Between the two frame tiers of a fish-tank vehicle, a floor has to carry the battery and driver box, about 0.8 kg, over an opening 305 mm square. It lies on a frame 381 mm square outside, and wheels turn 206 mm from the centre on all four sides. From the centre, M5 screws rise through it into four posts at (±171.45, ±171.45) and a mast at (171.45, -19.05). The box takes M4 screws from below at (-128, -124), (-70, -124), (-70, 24) and (-28, 24), and a grommet for the motor leads needs a 20 mm hole at (24, 22). Drips of aquarium water can reach it; two a year are made.

Everything here is a hole through a flat plate, so a CNC router cuts the whole part from sheet with one 3 mm end mill and no second setup. I choose ABS: water doesn't harm it, and it insulates if a motor lead chafes. It must not go on a laser, which melts and chars it and drives off poisonous fumes, hydrogen cyanide among them.

The sheet is 388 mm square. That covers the 381 mm frame with 3.5 mm to spare on each side and stays 12 mm clear of the wheels.

Thickness follows from sag. Taking the box's 8 N at mid-span on a strip 388 mm wide and 5 mm thick, with a modulus of 2,200 MPa, it sinks by about 0.5 mm over 305 mm.

The posts and mast clamp the sheet to the frame, so it needs no screws of its own. Their holes are 5.5 mm, the box's are 4.5 mm, and the corners are rounded by 2 mm.

The model, in FreeCAD:

```python
"""Equipment floor."""

import FreeCAD as App
import Part
from FreeCAD import Vector

CLEAR = {2.5: 2.9, 3: 3.4, 4: 4.5, 5: 5.5}  # clearance holes by thread
PITCH, BIG_HOLES = 19.05, 17
CHANNEL_LEN = (BIG_HOLES + 1) * PITCH
RAIL = CHANNEL_LEN / 2  # from the vehicle's centre to a channel's centre line
FLOOR_W = 388
SHEET_T = 5
MAST_Y = -PITCH
BOX_AT = (-78, -50)
BOX_SCREWS = [(-50, -74), (8, -74), (8, 74), (50, 74)]  # clear of the motors below
GROMMET_AT = (24, 22)
GROMMET_HOLE_D = 20


def corners(x, y):
    return [(a * x / 2, b * y / 2) for a in (-1, 1) for b in (-1, 1)]


POSTS_AT = corners(2 * RAIL, 2 * RAIL)
MAST_AT = (RAIL, MAST_Y)
BOX_BOLTS = [(BOX_AT[0] + x, BOX_AT[1] + y) for x, y in BOX_SCREWS]


def holes(points, diameter):
    return [Part.makeCylinder(diameter / 2, SHEET_T + 2, Vector(x, y, -1)) for x, y in points]


sheet = Part.makeBox(FLOOR_W, FLOOR_W, SHEET_T, Vector(-FLOOR_W / 2, -FLOOR_W / 2, 0))
upright = [e for e in sheet.Edges if e.BoundBox.ZLength > SHEET_T / 2]
sheet = sheet.makeFillet(2, upright)

result = sheet.cut(
    holes(POSTS_AT + [MAST_AT], CLEAR[5])
    + holes(BOX_BOLTS, CLEAR[4])
    + holes([GROMMET_AT], GROMMET_HOLE_D)
)
Part.show(result)
```
